Greasy fingers pull with up to 200 N on the inner bar of a closed polypropylene finger loop on poultry shears. This part is the soft surface that they touch. The loop's finished opening is 86 x 22 mm; its inner bar is 14 mm thick and about 20 mm wide, its outer bar 10 mm thick. The soft surface must finish flush with the hard faces round it and can't be allowed to peel. From the shears' pivot, y toward the tips, the hard loop has 2.2 mm holes in both faces, down to its steel inserts, at (7.5, -72), (5, -99) and (1, -126), which must be closed against water. The shears go in the dishwasher. 200,000 a year.

TPE moulded as a second shot onto the polypropylene bonds to it and needs no glue, which suits the dishwasher. The same shot runs down the holes and closes them over the steel.

The skin is 1.4 mm deep on the loop's faces and ends at a step, so there is no thin rim to peel. In the opening its depth varies from 1 mm to 3.7 mm, and it is thickest along the outer bar.

For grip I cut ten slanting grooves into the inner bar, where the fingers pull. They are 2.8 mm wide at the opening's edge and taper off over 9 to 15 mm of length on each face, longest in the middle. At 0.5 mm deep they leave 0.9 mm of soft material beneath, and they are cut so that they draw along the mould's pull.

CAD program (build123d, mm):

```python
"""Loop lining."""

import functools
import math
from build123d import *

BLADE_T = 3.2
EDGE_STOCK = 0.5  # the blanks reach so far past the cutting edges, and the bevels take it off
REAR_BEVEL = 35
REAR_EDGE = [(0.6, 91.3, 0.8), (-5.4, 55, 250), (-5.7, 17, 8)]
REAR_RUN_OUT = (-21, 4, 0)  # where the rear bevel leaves the blade
TEETH, TOOTH_PITCH, TEETH_FROM = 40, 1.5, 9  # they grip skin and bone, and begin so far from the rear tip
GULLET_R, GULLET_DEPTH, GULLET_BEVEL = 0.8, 0.3, 45
REAR_SHOULDER = [(-14.2, 5, 15)]
REAR_SPUR = [(-14.2, -42.5, 12), (-20.6, -52.8, 1.8), (-17.2, -55, 1.8), (-11.3, -43.5, 7)]  # stiffens the root of the loop's outer bar
REAR_TANG = [(2.7, -47.5, 11), (3.4, -72, 60), (-0.5, -111, 3), (9, -112, 3), (12.6, -78, 120), (10.8, -53, 25), (4.8, -42.6, 8)]
REAR_EAR = [(8.6, -14.7, 4), (18.8, -8.8, 4)]  # carries the stop pin behind the front shank
REAR_SHANK = [(1.6, -28.6, 5), (5.2, -23, 8), *REAR_EAR, (9.1, 8.8, 5)]
REAR_TIP = (4.1, 91, 0.8)
SCALLOPS, SCALLOP_PITCH, SCALLOP_FROM = 20, 3.7, 13
SCALLOP_ARC = (270.4, 66, 267)  # centre and radius of the arc that they lie on
SCALLOP_CREST, SCALLOP_ROOT = (0.3, 2.5), (-0.65, 1)  # corner's offset from the arc, radius
KEY_D = 4.2
REAR_KEYS = [(1, -91), (10.5, -103)]
WIRE = 1.5
LEG = 9
LEGS_AT = 168  # where both legs leave the coil, in degrees round the pivot
HUB_R, GROOVE_W, GROOVE_DEPTH, GROOVE_FILLET = 7.1, 3.2, 2.35, 0.25
SLOT_R = HUB_R + WIRE - GROOVE_W / 2  # the leg bears on the slot's outer wall
SLOT_FROM, SLOT_TO = 5.3, LEG + 0.3
PIN_D = 4
PIN_R = 14.5
PIN_ANGLE = -27
PIN_AT = Rot(Z=PIN_ANGLE) * Pos(PIN_R, 0)
THREAD = 6
RIVET_AT = (0.5, -21.2)
RIVET_HOLE = 5
RIVET_D = RIVET_HOLE - 0.1
LATCH_FREE = 26  # degrees
LOBE, POCKET = (RIVET_D / 2, 0.9, 2.6), (RIVET_HOLE / 2, 1.6, 2.5)  # radius round the axis, radius of the nose, distance between the two
LOBE_ANGLE = 130
POCKET_DEPTH = 1.8
LOBE_SWING = math.degrees(math.acos((POCKET[0] - POCKET[1]) / POCKET[2]) - math.acos((POCKET[0] - LOBE[1]) / LOBE[2]))  # to each side of the pocket's middle
POCKET_AT = Pos(*RIVET_AT) * Rot(Z=LOBE_ANGLE + LATCH_FREE - LOBE_SWING)
HOOK_T = 1.9
HOOK_PRONGS = [(-33.7, -151.2, 1.3), (-31.2, -152.1, 2), (-20.3, -146.8, 3.7), (-16.6, -154.3, 3.7), (-24.8, -157, 1), (-23.4, -159.9, 1.2), (-7.2, -157, 22)]
HOOK_ROOT = [(8.4, -116, 2), (-1.8, -114, 2), (-2.8, -134.5, 10), (-13, -142.5, 9), (-26, -134.6, 1)]
HOOK_HOLE, HOOK_KEYS = 2.4, [(2.8, -120), (-6.3, -142.2), (-21, -142.4)]
LEVER_ROWS = [(9.5, -31.5, 28, -20, 6.1), (12, -35.5, 29.5, -25.5, 6.1), (14, -39.5, 30.5, -31, 6), (16, -44, 33, -37, 5.9),
              (17.5, -48, 37.5, -42, 5.9), (19, -51.5, 43, -45.5, 5.9), (20.5, -55, 44.3, -50.5, 6), (22.5, -60, 43.5, -57, 6.1),
              (25, -67, 44, -65, 6.1), (28, -77.5, 46, -76, 6.1), (31, -93, 48, -92, 6.1), (32.5, -108, 47.8, -108, 6),
              (32.8, -120, 46.8, -120, 5.9), (32.6, -127, 46.3, -127.5, 5.8), (32.4, -131.5, 47.5, -133, 5.7),
              (32.2, -136, 45.3, -138, 5.6), (31.8, -141, 42, -143.5, 5.4), (31.5, -144.5, 39.5, -147.5, 5.2)]
LOOP_ROWS = [(-4, -20, -6, -51.5, 6, 1.6), (-16.5, -21, -7.8, -51.9, 6, 1.6), (-18.8, -31, -9.6, -52.9, 6, 1.6), (-19, -42, -11.7, -54.8, 5.8, 1.8),
             (-22, -52, -14.5, -59, 5.5, 3), (-27, -63.5, -18.5, -67.5, 5.2, 3.3), (-33, -78, -24, -81, 5, 3.3), (-37, -93.5, -27.2, -95, 5, 3.7),
             (-37.6, -110, -28, -109.5, 5, 3.4), (-35.5, -124, -26, -122, 5, 3.5), (-31, -136, -22.5, -131.3, 5, 3.3), (-23.5, -143.8, -18.3, -136, 5, 1.8),
             (-13, -147, -13.5, -137.9, 5, 1.6), (-2.5, -144.3, -9, -135.8, 5.2, 1.6), (5.5, -134, -6, -130.5, 5.7, 1.6), (10.5, -121, -5, -120, 6.4, 1.6),
             (14, -106.5, -6, -106, 7, 1.6), (15.8, -92, -5, -92, 7, 1.6), (15.5, -77, -2.2, -77, 7, 1.6), (13.6, -61.5, 0, -64, 6.7, 1.3),
             (10.7, -50, -0.5, -56.5, 6.5, 1), (7.4, -44, -1.9, -53.5, 6.3, 1), (7.6, -37, -3.2, -52.3, 6.1, 1.3), (6.5, -26, -4.5, -51.7, 6, 1.6)]
FULLNESS, SECTION_STEPS = 2.6, 14  # a fullness of 2 would be an ellipse
SOFT_SKIN, SEAM_INSET, RECESS_FILLET = 1.4, 0.3, 0.4  # the lining thins a little toward its seam
PAD_SEAM = [(41, -39.5), (34.5, -45.5), (32.4, -51), (33.6, -58.5), (37.5, -73.5), (40.5, -95), (41.3, -112), (41.3, -123), (42.4, -130), (45, -133.2), (51, -133.5)]
LINING_SEAM = [(-33, -110.5, 70), (-28.5, -129.8, 22), (-20.6, -141.5, 13), (-4.1, -140.1, 15), (6.9, -124.5, 35), (13, -93.6, 100),
               (11.5, -59.9, 25), (6.1, -50.8, 12), (-0.6, -47, 12), (-8.8, -47.6, 11), (-15.5, -52.4, 17), (-30.5, -84, 55)]
PEG_D, LEVER_PEGS, LOOP_PEGS = 2.2, [(36.5, -59), (42.9, -111)], [(7.5, -72), (5, -99), (1, -126)]  # mould pins steady the steel here; the soft shot fills their holes
GRIP_DEPTH = 0.5
RIB_ARC, RIBS, RIB_SLANT, RIB_W, RIB_L = [(0, -64.5), (-4.8, -92), (-5, -119.5)], 10, -34, 2.8, (18, 31)  # the length swells toward the middle


def rounded(corners, close=True):
    """The line through corners (x, y, radius)."""
    with BuildLine() as line:
        FilletPolyline([c[:2] for c in corners], radius=[c[2] for c in (corners if close else corners[1:-1])], close=close)
    return line.wire()


def drawn_on(edge, before, after):
    """An edge carried straight on past its ends, where its bevel runs out."""
    def past(end, inner, by):
        p = Vector(end[:2]) + (Vector(end[:2]) - Vector(inner[:2])).normalized() * by
        return p.X, p.Y, 0
    return [past(edge[0], edge[1], before), *edge[1:-1], past(edge[-1], edge[-2], after)]


def with_stock(outline, edge):
    """A blank's outline: the sides along the cutting edge lie further out."""
    blank = []
    for before, corner, after in zip(outline[-1:] + outline, outline, outline[1:] + outline):
        come, go = ((Vector(b[:2]) - Vector(a[:2])).normalized() for a, b in ((before, corner), (corner, after)))
        place = Vector(corner[:2])
        if corner in edge:
            place += (come * (after in edge) - go * (before in edge)) * EDGE_STOCK / come.cross(go).Z
        blank.append((place.X, place.Y, corner[2]))
    return blank


REAR_BEVELS = [(drawn_on(REAR_EDGE + [REAR_RUN_OUT], 4, 0), REAR_BEVEL)]


def scallop(k):
    """Corner k of the scalloped back: crests and roots in turn."""
    (x0, y0, r), (offset, radius) = SCALLOP_ARC, (SCALLOP_CREST, SCALLOP_ROOT)[k % 2]
    y = SCALLOP_FROM + k * SCALLOP_PITCH / 2
    return x0 - math.sqrt(r**2 - (y - y0) ** 2) + offset, y, radius


REAR_OUTLINE = REAR_EDGE + REAR_SHOULDER + REAR_SPUR + REAR_TANG + REAR_SHANK + [scallop(k) for k in range(2 * SCALLOPS + 1)] + [REAR_TIP]
REAR_BLANK = with_stock(REAR_OUTLINE, REAR_EDGE)


def gullets():
    """The centres of the hollows between the teeth, just outside the rear edge."""
    edge = rounded(REAR_EDGE, close=False)
    spots = [(TEETH_FROM + k * TOOTH_PITCH) / edge.length for k in range(TEETH + 1)]
    return [edge @ u + (edge % u).rotate(Axis.Z, -90) * (GULLET_R - GULLET_DEPTH) for u in spots]


def across(edge):
    """The plane square to the start of an edge: x into the metal, y up."""
    way = Vector(edge[1][:2]) - Vector(edge[0][:2])
    return Plane(edge[0][:2], Vector(0, 0, 1).cross(way), way)


def lobe(r, nose_r, nose_at, play=0):
    """A circle that is drawn out along x to a round nose."""
    r, turn = r + play, math.acos((r - nose_r) / nose_at)
    x, y = r * math.cos(turn), r * math.sin(turn)
    with BuildSketch() as section:
        with BuildLine():
            FilletPolyline((x, -y), (r * r / x, 0), (x, y), radius=nose_r + play)
            ThreePointArc((x, y), (-r, 0), (x, -y))
        make_face()
    return section.sketch


def spring_seat(side):
    """A cutter for the ring groove and for the slot that leaves it on a tangent."""
    with BuildPart() as seat:
        with BuildSketch():
            Circle(HUB_R + GROOVE_W)
            Circle(HUB_R, mode=Mode.SUBTRACT)
            with Locations((SLOT_R, -side * (SLOT_FROM + SLOT_TO) / 2)):
                SlotCenterToCenter(SLOT_TO - SLOT_FROM, GROOVE_W, rotation=90)
        extrude(amount=GROOVE_DEPTH, both=True)
        fillet(seat.faces().filter_by(Axis.Z).edges(), GROOVE_FILLET)
    return Rot(Z=LEGS_AT) * seat.part


def blade(blank, bore, keys, bevels, side):
    """A blade with its inner face on z = 0. side: 1 if it lies above that, -1 if below."""
    with BuildPart() as part:
        with BuildSketch():
            make_face(rounded(blank).edges())
            Circle(bore / 2, mode=Mode.SUBTRACT)
            with Locations(keys):
                Circle(KEY_D / 2, mode=Mode.SUBTRACT)
        extrude(amount=side * BLADE_T, dir=(0, 0, 1))
        add(spring_seat(side), mode=Mode.SUBTRACT)
        for edge, angle in bevels:
            slope, high = side * math.tan(math.radians(angle)), side * (BLADE_T + 0.1)
            with BuildSketch(across(edge)):
                Polygon((-1, -slope), (high / slope, high), (-1, high), align=None)
            sweep(path=rounded(edge, close=False), mode=Mode.SUBTRACT)
    return part.part


@functools.cache
def make_rear_blade():
    with BuildPart() as part:
        add(blade(REAR_BLANK, THREAD, REAR_KEYS, REAR_BEVELS, -1))
        with Locations(gullets()):
            Cone(GULLET_R + 1 / math.tan(math.radians(GULLET_BEVEL)), GULLET_R, 1, align=(Align.CENTER, Align.CENTER, Align.MAX), mode=Mode.SUBTRACT)
        with Locations(RIVET_AT):
            Hole(RIVET_HOLE / 2)
        extrude(POCKET_AT * lobe(*POCKET), amount=POCKET_DEPTH, dir=(0, 0, -1), mode=Mode.SUBTRACT)
        with Locations(PIN_AT):
            Hole(PIN_D / 2)
    return part.part


@functools.cache
def make_hook():
    with BuildPart() as part:
        with BuildSketch():
            make_face(rounded(HOOK_PRONGS + HOOK_ROOT).edges())
            with Locations(HOOK_KEYS):
                Circle(HOOK_HOLE / 2, mode=Mode.SUBTRACT)
        extrude(amount=HOOK_T / 2, both=True)
    return part.part


def even(rows, count=33):
    """Rows at even steps: a loft through uneven sections bulges."""
    left, right = (Edge.make_spline([(*row[i:i + 2], row[4]) for row in rows]) for i in (0, 2))
    return [(a.X, a.Y, b.X, b.Y, a.Z) for a, b in ((left @ (k / (count - 1)), right @ (k / (count - 1))) for k in range(count))]


@functools.cache
def flowing(ring, inset=0, lined=False):
    """The front half of the loop's (ring) or the lever's smooth body, or what lies inset under its skin; lined: and behind the loop's lining."""
    rows = LOOP_ROWS if ring else even(LEVER_ROWS)
    padded = [rows[-1], *rows, rows[0]] if ring else [rows[0], *rows, rows[-1]]
    turns = [math.pi * k / SECTION_STEPS for k in range(SECTION_STEPS + 1)]
    oval = [Vector(math.cos(t), math.sin(t)) / (abs(math.cos(t)) ** FULLNESS + abs(math.sin(t)) ** FULLNESS) ** (1 / FULLNESS) for t in turns]
    grid = []
    for before, row, after in zip(padded, rows, padded[2:]):
        a, b = (Vector(row[i:i + 2]) + (Vector(after[i:i + 2]) - Vector(before[i:i + 2])).normalized().rotate(Axis.Z, 90) * by
                for i, by in (((0, SEAM_INSET), (2, -row[5])) if lined else ((0, inset), (2, -inset))))
        grid.append([(a + b) / 2 + (b - a) / 2 * p.X + Vector(0, 0, (row[4] - inset) * p.Y) for p in oval])
    if not ring:
        return Solid.make_loft([Wire([Edge.make_spline(line, parameters=list(range(len(line)))), Edge.make_line(line[-1], line[0])]) for line in grid])
    wires = [Wire(Edge.make_spline(list(line), periodic=True, parameters=list(range(len(line) + 1)))) for line in zip(*grid)]
    return Solid(Shell([*Shell.make_loft(wires).faces(), Face(wires[-1], [wires[0]])]))


def skin(ring, plan, depth, lined=False):
    """A cutter for the skin of a handle, depth deep, inside a plan."""
    with BuildPart() as part:
        extrude(plan, amount=10, dir=(0, 0, 1))
        add(flowing(ring, depth, lined), mode=Mode.SUBTRACT)
    return part.part


def off_parting(faces):
    """The edges of these faces that rise from the parting plane."""
    return faces.edges().filter_by(lambda edge: edge.center().Z > 1)


@functools.cache
def soft_zone(ring):
    """The room of the lining (ring) or of the palm pad."""
    with BuildSketch() as plan:
        with BuildLine():
            if ring:
                add(rounded(LINING_SEAM))
            else:
                Spline(PAD_SEAM)
                Polyline(PAD_SEAM[-1], (PAD_SEAM[-1][0], PAD_SEAM[0][1]), PAD_SEAM[0])
        make_face()
    with BuildPart() as zone:
        add(skin(ring, plan.sketch, SOFT_SKIN, lined=ring))
        fillet(off_parting(zone.faces().filter_by(GeomType.BSPLINE)), RECESS_FILLET)
        with Locations(LOOP_PEGS if ring else LEVER_PEGS):
            Cone(PEG_D / 2, PEG_D / 2 + 0.25, 8, align=(Align.CENTER, Align.CENTER, Align.MIN))
    return zone.part


def grooves(ring, arc, count, slant, width, lengths):
    """Cutters for a row of slanting, leaf-shaped grooves, evenly spaced along an arc."""
    line = Edge.make_three_point_arc(*arc)
    with BuildSketch() as plan:
        for k in range(count):
            length = lengths[0] + (lengths[1] - lengths[0]) * math.sin(math.pi * k / (count - 1))
            with Locations(line @ (k / (count - 1))):
                Ellipse(length / 2, width / 2, rotation=slant)
    return skin(ring, plan.sketch, GRIP_DEPTH)


def lining_grooves():
    return grooves(True, RIB_ARC, RIBS, RIB_SLANT, RIB_W, RIB_L)


@functools.cache
def make_loop_lining():
    with BuildPart() as part:
        add(flowing(True))
        add(soft_zone(True), mode=Mode.INTERSECT)
        add(lining_grooves(), mode=Mode.SUBTRACT)
        mirror(about=Plane.XY)
        add([make_rear_blade(), make_hook()], mode=Mode.SUBTRACT)
    return part.part


result = make_loop_lining()
```
